A toy quadcopter needs a cover on its left flank to close the corner between the fuselage and the root of the left rear arm; 60,000 a year, seen from all sides and handled, but carrying no flight load. Take x from the craft's mid-plane (left is negative), y to the rear from midway between front and rear rotors, and z from the plane of the arms. It fastens on a frame plate whose top is at z 11.2, under the heads of two 2 mm screws at x -23.5, y -103 and -87; the belly wall below, top at z 10, runs from x -39 at y -110 to x -43 at y -57. In front of the cover a shoulder of the frame rises from the plate, with the foot of its rear face at about y -110. The arm leaves the belly at x -33, y -52, 62° from the cross axis, in a collar 23 mm long and up to 13.6 mm in radius, and the canopy, whose edge lies 28 to 38 mm from the mid-plane, will be notched to fit over the cover.

This is a light skin that needs a good surface and fits round four neighbours, so it is moulded in ABS with a 1.2 mm wall. Two tabs, also 1.2 mm thick, lie on the frame plate under the screw heads, so the frame's own screws hold it and it needs no others.

The inner wall stands 26.6 mm from the mid-plane. That puts it inside the canopy's edge, which hides it. From there the skin swells to 61.5 mm out and 18.6 mm high where it meets the arm. Its hem hangs to z 7, below the top of the belly wall. Along the flank it stands at least 4 mm out from that wall; only the front end comes near, and is cut to stand 0.5 mm clear. So the joint is covered from above and from the side without the two rubbing.

The rear end is open and cut square to the arm, 21 mm from the belly, so it stops 2 mm short of the collar's mouth. The underside is open all along, and the collar passes below the skin. The long inside corners above the plate are rounded with 0.6 mm.

The part in build123d (millimetres):

```python
"""Left fairing."""

import functools
import math
from bisect import bisect
from itertools import accumulate
from build123d import *

FRONT_X, REAR_X, ROTOR_Y = 149, 137, 144
FRONT_SWEEP, REAR_SWEEP = 9, 62
FRONT_REACH, REAR_REACH = 114, 222  # from the rotor shaft to the fuselage wall
ARMS = [
    ("front left", -FRONT_X, -ROTOR_Y, FRONT_SWEEP, FRONT_REACH, -1, 141),
    ("front right", FRONT_X, -ROTOR_Y, 180 - FRONT_SWEEP, FRONT_REACH, 1, 75),
    ("rear right", REAR_X, ROTOR_Y, 180 + REAR_SWEEP, REAR_REACH, -1, -16),
    ("rear left", -REAR_X, ROTOR_Y, -REAR_SWEEP, REAR_REACH, 1, 65),
]
WALL = 1.2
DRAFT = 0.75
COVE = 0.6
CLEAR = 2.3
SOCKET_LIP_R = 11.3
COLLAR_L = 23
DECK = 10
TUB_FRONT = -141.5
TUB_SHOULDER = -110
FACET = 11.5
TAIL = 41.5
BAY_OUTSIDE = 22.2
FRAME_SCREWS = [(0, -126.5), *((s * 23.5, y) for y in (-103, -87) for s in (-1, 1))]
FAIRING = [(-109, 52, 17), (-96, 49, 17), (-83, 47.5, 17.2), (-68, 54, 18), (-52, 61.5, 18.4), (-40, 61, 18.6), (-22, 54, 18.4)]
FAIRING_LOW, FAIRING_INNER, FAIRING_END = 7, 26.6, 201
ALONG_Y = Plane((0, 0, 0), x_dir=(0, 1, 0), z_dir=(0, 0, 1))


def tan(degrees):
    return math.tan(math.radians(degrees))


def block(x0, x1, y0, y1, z0, z1):
    return Solid.make_box(abs(x1 - x0), abs(y1 - y0), abs(z1 - z0), Plane((min(x0, x1), min(y0, y1), min(z0, z1))))


def inset(points, by):
    """An anticlockwise polygon with every side moved inward."""
    corners, out = [Vector(*p) for p in points], []
    for a, b, c in zip(corners[-1:] + corners, corners, corners[1:] + corners[:1]):
        n, m = (Vector(-v.Y, v.X).normalized() for v in (b - a, c - b))
        moved = b + (n + m) * (by / (1 + n.dot(m)))
        out.append((moved.X, moved.Y))
    return out


def slab(points, z0, z1, draft=DRAFT):
    """A prism with this anticlockwise outline at z0, that narrows toward z1."""
    ends = ((points, z0), (inset(points, abs(z1 - z0) * tan(draft)), z1))
    return Solid.make_loft([Wire.make_polygon([(*p, z) for p in outline]) for outline, z in ends], ruled=True)


def pad(x0, x1, y0, y1, z0, z1, draft=DRAFT):
    (x0, x1), (y0, y1) = sorted((x0, x1)), sorted((y0, y1))
    return slab([(x0, y0), (x1, y0), (x1, y1), (x0, y1)], z0, z1, draft)


def inside_edges(part):
    """Where two faces meet in an inside corner."""
    beside = {}
    for face in part.faces():
        for edge in face.edges():
            beside.setdefault(edge, []).append(face.normal_at(edge @ 0.5))
    return ShapeList(edge for edge, normals in beside.items() if normals[0].cross(normals[-1]).dot(edge % 0.5) < -math.sin(math.radians(25)))


def section(x, y0, y1, z0, z1, n, mid, slope, side):
    """The outline across x: y0 to y1 wide at height mid, z0 to z1 high. n: 2 an ellipse, 3 full. Both halves lean in by slope, the draft."""
    y, half, edges = (y0 + y1) / 2, (y1 - y0) / 2, []
    for high, power in zip((z1 - mid, z0 - mid), n if isinstance(n, tuple) else (n, n)):
        lean = min(slope * abs(high), 0.6 * half)
        turns = [k * math.pi / 200 for k in range(201)]
        rise = [abs(math.sin(t)) ** (2 / power) if 0 < k < 200 else 0 for k, t in enumerate(turns)]
        fine = [(y + (half - lean * r) * math.copysign(abs(math.cos(t)) ** (2 / power), math.cos(t)), mid + high * r) for t, r in zip(turns, rise)]
        run = [0, *accumulate(math.dist(a, b) for a, b in zip(fine, fine[1:]))]
        spots = [(bisect(run, s := run[-1] * k / 12) - 1, s) for k in range(1, 12)]
        between = [[a + (b - a) * (s - run[i]) / (run[i + 1] - run[i]) for a, b in zip(fine[i], fine[i + 1])] for i, s in spots]
        ways = [Vector(0, -lean, way * high).normalized() * (run[-1] / 12) for way in (1, -1)]
        edges.append(Edge.make_spline([Vector(x, *p) for p in (fine[0], *between, fine[-1])], ways, parameters=list(range(13)), scale=False))
    return Wire([edges[side < 0], Edge.make_line((x, y0, mid), (x, y1, mid))] if side else edges)


def rounded(s, depth, how):
    """Rows that close the end s over depth: a "dome", or a barrel about "y"."""
    x, y0, y1, z0, z1, n, mid = s
    y, out = (y0 + y1) / 2, []
    for f in (0.12, 0.2, 0.3, 0.4, 0.5, 0.6, 0.7, 0.8, 0.87, 0.93, 0.97, 0.99, 1):
        fy = f if how == "dome" else 1
        out.append((x + depth * (1 - math.sqrt(1 - f * f)), y + (y0 - y) * fy, y + (y1 - y) * fy, mid + (z0 - mid) * f, mid + (z1 - mid) * f, n, mid))
    return out


def even(rows, step):
    """Rows at even steps, on curves that pass through the given ones and never overshoot them."""
    flat = [(*r[:5], *(r[5] if isinstance(r[5], tuple) else (r[5], r[5])), r[6]) for r in rows]
    steps = [math.hypot(b[0] - a[0], max(abs(v - u) for u, v in zip(a[1:5], b[1:5]))) for a, b in zip(flat, flat[1:])]
    rates = [[(v - u) / h for u, v in zip(a, b)] for a, b, h in zip(flat, flat[1:], steps)]
    slopes = [rates[0], *([2 * p * q / (p + q) if p * q > 0 else 0 for p, q in zip(a, b)] for a, b in zip(rates, rates[1:])), rates[-1]]
    out, count = [], max(round(sum(steps) / step), 18)
    for i in range(count):
        s, k = i * sum(steps) / (count - 1), 0
        while k < len(steps) - 1 and s > steps[k]:
            s, k = s - steps[k], k + 1
        t, h = s / steps[k], steps[k]
        r = [(1 + 2 * t) * (1 - t) ** 2 * a + t * (1 - t) ** 2 * h * p + t * t * (3 - 2 * t) * b + t * t * (t - 1) * h * q for a, b, p, q in zip(flat[k], flat[k + 1], slopes[k], slopes[k + 1])]
        out.append((*r[:5], (r[5], r[6]), r[7]))
    return out


def thinned(rows, wall):
    near = [(rows[max(k - 1, 0)], rows[min(k + 1, len(rows) - 1)]) for k in range(len(rows))]
    return [(r[0], *(r[i] + wall * math.hypot(1, (b[i] - a[i]) / (b[0] - a[0])) * (1 if i % 2 else -1) for i in range(1, 5)), *r[5:]) for r, (a, b) in zip(rows, near)]


def body(rows, wall=0.0, start=None, end=None, side=0, at=Plane.XY, step=6):
    """A smooth solid along x through rows (x, y0, y1, z0, z1, n, mid). start, end: (depth, kind) closes that end.
    With wall: the room inside, which runs past open ends and past the rim. side: 1 or -1 keeps what lies above or below mid."""
    rows = thinned(rows, wall)
    for way, how in ((1, start), (-1, end)):
        first, rest = (rows[0], rows[1:]) if way > 0 else (rows[-1], rows[-2::-1])
        first = (first[0] + way * (wall if how else -bool(wall)), *first[1:])
        rows = ((rounded(first, way * (how[0] - wall), how[1]) if how else [first]) + rest)[::way]
    rows = [(*r[:6], r[6] - side * bool(wall)) for r in even(rows, step)]
    near = [(rows[max(k - 1, 0)], rows[min(k + 1, len(rows) - 1)]) for k in range(len(rows))]
    steep = [min(math.hypot(1, max(abs(b[1] - a[1]), abs(b[2] - a[2])) / (b[0] - a[0])), 4) for a, b in near]
    return Solid.make_loft([at * section(*r, tan(1.5) * s, side) for r, s in zip(rows, steep)])


def arm_place(k):
    _, x, y, heading, *_ = ARMS[k]
    return Location((x, y, 0), (0, 0, heading))


def root_place(k):
    return arm_place(k) * Pos(ARMS[k][4], 0, 0)


def spot(place, x, y=0):
    p = (place * Pos(x, y, 0)).position
    return p.X, p.Y


@functools.cache
def fairing_skin(wall=0.0):
    """The right fairing, before it is cut off inside the canopy."""
    rows = [(y, -w, w - 2 * FAIRING_INNER, -top, top, 2.6, FAIRING_LOW) for y, w, top in FAIRING]
    return body(rows, wall, start=(6, "y"), side=1, at=ALONG_Y, step=3)


def behind_fairing(more=0.0, lean=0.0):
    """All that lies beyond the fairing's open end, square to the right rear arm. With lean, it draws back below the fairing's top."""
    return arm_place(2) * Pos(FAIRING_END - more, 0, FAIRING[-1][2]) * Rot(0, lean, 0) * block(-60, 0, -60, 60, -30, 20)


def tub_outline(tail=True):
    """The belly from above, anticlockwise: each arm meets it on a facet square to the arm."""
    front, rear = root_place(1), root_place(2)
    on_facet = lambda y: spot(front, 0, (spot(front, 0)[1] - y) / math.cos(math.radians(FRONT_SWEEP)))
    inner = spot(rear, 0, (BAY_OUTSIDE - spot(rear, 0)[0]) / math.sin(math.radians(REAR_SWEEP)))
    right = [on_facet(TUB_FRONT), on_facet(TUB_SHOULDER), spot(rear, 0, FACET), inner]
    right += [(BAY_OUTSIDE, TAIL - 3), (BAY_OUTSIDE - 3, TAIL)] if tail else []
    return right + [(-x, y) for x, y in reversed(right)]


def fairing_trim(more=0.0, lean=0.0):
    """The fairing stands clear of the belly and of the rear collar."""
    deck = DECK + WALL + more
    return slab(inset(tub_outline(False), -0.5 - more), deck, 0, -lean).fuse(
        root_place(2) * pad(-COLLAR_L, 2, -13 - more, SOCKET_LIP_R - 1 + more, deck, 0, -lean), pad(0, FAIRING_INNER + 2 * WALL, -130, 0, deck, 0, -lean))


@functools.cache
def make_right_fairing():
    deck = DECK + WALL
    with BuildPart() as fairing:
        add(fairing_skin() & pad(FAIRING_INNER, 80, -130, 0, 0, 25, 1))
        add(fairing_skin(WALL) & pad(FAIRING_INNER + WALL, 80, -130, 0, 0, 25, 1), mode=Mode.SUBTRACT)
        add([behind_fairing(), fairing_trim()], mode=Mode.SUBTRACT)
        with BuildSketch(Plane.XY.offset(deck)):  # tabs under the frame's screws
            with Locations(*[(x, y) for x, y in FRAME_SCREWS if x > 0]):
                RectangleRounded(7.6, 6, 1)
                Rectangle(3.8, 6, align=(Align.MIN, Align.CENTER))
                Circle(CLEAR / 2, mode=Mode.SUBTRACT)
        extrude(amount=WALL)
        fillet([edge for edge in inside_edges(fairing.part) if edge.length > 5 and (edge @ 0.5).Z > deck], COVE)
    return fairing.part


with BuildPart() as fairing:
    add(make_right_fairing().mirror(Plane.YZ))

result = fairing.part
```
